Yearly we need 1,200 of the moving half of a drone arm's folding joint. Origin: arm axis at the joint plane, x outward, z up.

It carries a 35 mm tube, 1.5 thick, that starts at x = 12; glue holds it, and a 3.2 mm blind rivet from each side at x = 27, z = 0. It turns 95° down on a 6 mm pivot at x = 0, z = -28, in a fork 18.2 wide whose floor is at x = -8.5. Two flanged bushes, 8 outside, 6 long, with 12 x 1 flanges, go between. Folded, it must stop against a 16 wide face that reaches 22 from the pivot, symmetrical with its own.

A latch lever with a 14 wide tail rocks on a 4 mm pin at x = 16, z = 26; the pin has 25 under its head and needs 0.2 end play. A 9 mm spring stands under the tail at x = 42, z = 19.5. The tail must stop at z = 20.5. A 20.8 x 10 plug passes through. Thrust closes the joint with 47 N m. Expect grit and spray.

The pivot, the latch pin and the tube socket must agree closely or the latch won't seat. I therefore mill them in one block of 6061-T6.

The knuckle is 16 wide, which with two 1 mm flanges fills the fork with 0.2 to spare. Its radius is 6.8, clear of the fork's floor at 8.5. Thrust pulls the pivot with 47 N m / 48 mm = 980 N. The 2.8 mm of metal around the 8 mm bush bore sees about 11 MPa in shear.

Two ears rise from the sleeve, 24.8 over all with a 14.3 slot for the lever. Between them a flat saddle at z = 20.5 stops the tail, and an 11 mm seat, 1 deep, keeps the spring in place. That leaves 1.9 mm above the tube socket.

The sleeve is 40 across and 62 long, with a 35.2 x 50 socket and a 28 bore for the plug. A keel below ends in the folding stop.

The part in FreeCAD (millimetres):

```python
"""Outer hinge."""

import math
import FreeCAD as App
import Part
from FreeCAD import Vector

TUBE_D = 35
TUBE_PLAY = 0.2
LEAD_IN = 0.5  # chamfer at the mouths of the tube socket and the bush bore
SLEEVE_D, SLEEVE_L, FLANGE_L, CABLE_BORE, CABLE_LIP = 40, 62, 12, 28, 1
PIVOT_Z = -28
LUG_R = 7
KNUCKLE_W = 16
BUSH_D = 8
FOLD, HORN_R, HORN_L = 95, 22, 22  # folded, the horns under the two halves meet face to face, out to HORN_R from the pivot
LATCH_X, LATCH_Z, LATCH_PIN, LATCH_PIN_L, EAR_R, LEVER_W, SADDLE_Z = 16, 26, 4, 25, 6.5, 14, 20.5
END_PLAY = 0.2
EARS_W = LATCH_PIN_L - END_PLAY
SPRING_X = 42
SPRING_Z = 19.5
SPRING_SEAT = 11
RIVET_X, RIVET_SEAT, RIVET_HOLE = (-46, 27), 19.6, 3.3  # rivets through the tubes in the inner and the outer half
X, Y, Z = Vector(1, 0, 0), Vector(0, 1, 0), Vector(0, 0, 1)


def sin(a):
    return math.sin(math.radians(a))


def cos(a):
    return math.cos(math.radians(a))


def tan(a):
    return math.tan(math.radians(a))


def xz(x, z):
    return Vector(x, 0, z)


def arc(centre, start, end):
    """Start, middle and end of the shorter arc about centre."""
    a, b = start - centre, end - centre
    return start, centre + (a + b).normalize() * a.Length, end


def bend(before, corner, after, r):
    """The arc that rounds a corner between two straight lines."""
    a, b = (before - corner).normalize(), (after - corner).normalize()
    half_angle = a.getAngle(b) / 2
    reach = r / math.tan(half_angle)
    centre = corner + (a + b).normalize() * (r / math.sin(half_angle))
    return arc(centre, corner + a * reach, corner + b * reach)


def outline(*steps):
    """A face bounded by points and arcs, joined by straight lines."""
    steps = [(s,) if isinstance(s, Vector) else s for s in steps]
    edges = []
    for step, following in zip(steps, steps[1:] + steps[:1]):
        if len(step) == 3:
            edges.append(Part.Arc(*step).toShape())
        if step[-1].distanceToPoint(following[0]) > 1e-6:
            edges.append(Part.LineSegment(step[-1], following[0]).toShape())
    return Part.Face(Part.Wire(edges))


def side_block(face):
    """A side view, extruded across the whole part."""
    return face.translated(Y * -SLEEVE_D).extrude(Y * (2 * SLEEVE_D))


def sleeve_section(width, end_z, r):
    """The sleeve with a rib of that width out to end_z, and fillets of radius r between them."""
    way = math.copysign(1, end_z)
    sleeve_r = SLEEVE_D / 2
    y = width / 2 + r
    z = way * math.sqrt((sleeve_r + r)**2 - y**2)
    fillets = []
    for side in (1, -1):
        centre = Vector(0, side * y, z)
        fillets.append(arc(centre, Vector(0, side * width / 2, z), centre * (sleeve_r / (sleeve_r + r))))
    right, left = fillets
    return outline(
        right,
        (right[-1], Vector(0, 0, -way * sleeve_r), left[-1]),
        left[::-1],
        Vector(0, -width / 2, end_z),
        Vector(0, width / 2, end_z),
    )


def sink(d, depth, mouth, out):
    """A flat-bottomed hole from its mouth, out pointing away from the piece."""
    return Part.makeCylinder(d / 2, depth, mouth, out * -1)


def lead_in(d, mouth, out, size=LEAD_IN):
    """A chamfer on the mouth of a hole."""
    return Part.makeCone(d / 2 + size, d / 2, size, mouth, out * -1)


HORN_ANGLE = (180 - FOLD) / 2  # under the level
knuckle_r = LUG_R - 0.2

half = sleeve_section(EARS_W, LATCH_Z + EAR_R, 6.5).extrude(X * SLEEVE_L)

# ears that run out toward the tube
feet = xz(8, SADDLE_Z), xz(SLEEVE_L - 5, SADDLE_Z)
peak = xz(9.5, LATCH_Z + EAR_R), xz(LATCH_X + 4, LATCH_Z + EAR_R)
front, back = xz(0, SADDLE_Z), xz(SLEEVE_L, SADDLE_Z)
side = outline(
    xz(0, -SLEEVE_D),
    xz(SLEEVE_L, -SLEEVE_D),
    back,
    bend(back, feet[1], peak[1], 4.2),
    bend(feet[1], peak[1], peak[0], 4.2),
    bend(peak[1], peak[0], feet[0], 4.2),
    bend(peak[0], feet[0], front, 4.2),
    front,
)
half = half.common(side_block(side))
lever_w = LEVER_W + 0.3
half = half.cut(Part.makeBox(SLEEVE_L, lever_w, 20, Vector(0, -lever_w / 2, SADDLE_Z)))

# keel, with the knuckle and the horn
keel = sleeve_section(KNUCKLE_W, PIVOT_Z - HORN_R, 4.5).extrude(X * HORN_L)
keel = keel.fuse(Part.makeBox(2 * LUG_R, KNUCKLE_W, 2 * knuckle_r, Vector(-LUG_R, -KNUCKLE_W / 2, PIVOT_Z - knuckle_r)))
keel = keel.removeSplitter()

pivot = xz(0, PIVOT_Z)
along, under = xz(cos(HORN_ANGLE), -sin(HORN_ANGLE)), xz(-sin(HORN_ANGLE), -cos(HORN_ANGLE))
root_r = 4.2
on_face = pivot + along * math.sqrt((knuckle_r + root_r)**2 - root_r**2)
root_centre = on_face + under * root_r
on_knuckle = pivot + (root_centre - pivot) * (knuckle_r / (knuckle_r + root_r))
tip = pivot + along * HORN_R
knuckle_side, shoulder, knuckle_top = xz(-knuckle_r, PIVOT_Z), xz(-knuckle_r, PIVOT_Z + knuckle_r), xz(0, PIVOT_Z + knuckle_r)
knuckle = outline(
    arc(pivot, knuckle_side, on_knuckle),
    arc(root_centre, on_knuckle, on_face),
    tip,
    xz(HORN_L, tip.z + (HORN_L - tip.x) / tan(HORN_ANGLE)),
    xz(HORN_L, 0),
    xz(0, 0),
    knuckle_top,
    bend(knuckle_top, shoulder, knuckle_side, 3.3),
)
keel = keel.common(side_block(knuckle))
half = half.fuse(keel).removeSplitter()

mouth = X * SLEEVE_L
cuts = [
    sink(BUSH_D, KNUCKLE_W, Vector(0, KNUCKLE_W / 2, PIVOT_Z), Y),
    lead_in(BUSH_D, Vector(0, KNUCKLE_W / 2, PIVOT_Z), Y),
    lead_in(BUSH_D, Vector(0, -KNUCKLE_W / 2, PIVOT_Z), Y * -1),
    sink(LATCH_PIN, SLEEVE_D, Vector(LATCH_X, SLEEVE_D / 2, LATCH_Z), Y),
    sink(SPRING_SEAT, SADDLE_Z - SPRING_Z, Vector(SPRING_X, 0, SADDLE_Z), Z),
    # tube socket, cable way and rivet holes
    sink(TUBE_D + TUBE_PLAY, SLEEVE_L - FLANGE_L, mouth, X),
    sink(CABLE_BORE, SLEEVE_L, mouth, X),
    lead_in(TUBE_D + TUBE_PLAY, mouth, X),
    lead_in(CABLE_BORE, Vector(0, 0, 0), X * -1, CABLE_LIP),  # the leads slide over this lip as the arm folds
]
for way in (-1, 1):
    rivet = Vector(RIVET_X[1], way * SLEEVE_D / 2, 0)
    cuts.append(sink(7, SLEEVE_D / 2 - RIVET_SEAT, rivet, Y * way))
    cuts.append(sink(RIVET_HOLE, 4, rivet, Y * way))
for tool in cuts:
    half = half.cut(tool)

result = half.removeSplitter()
Part.show(result)
```
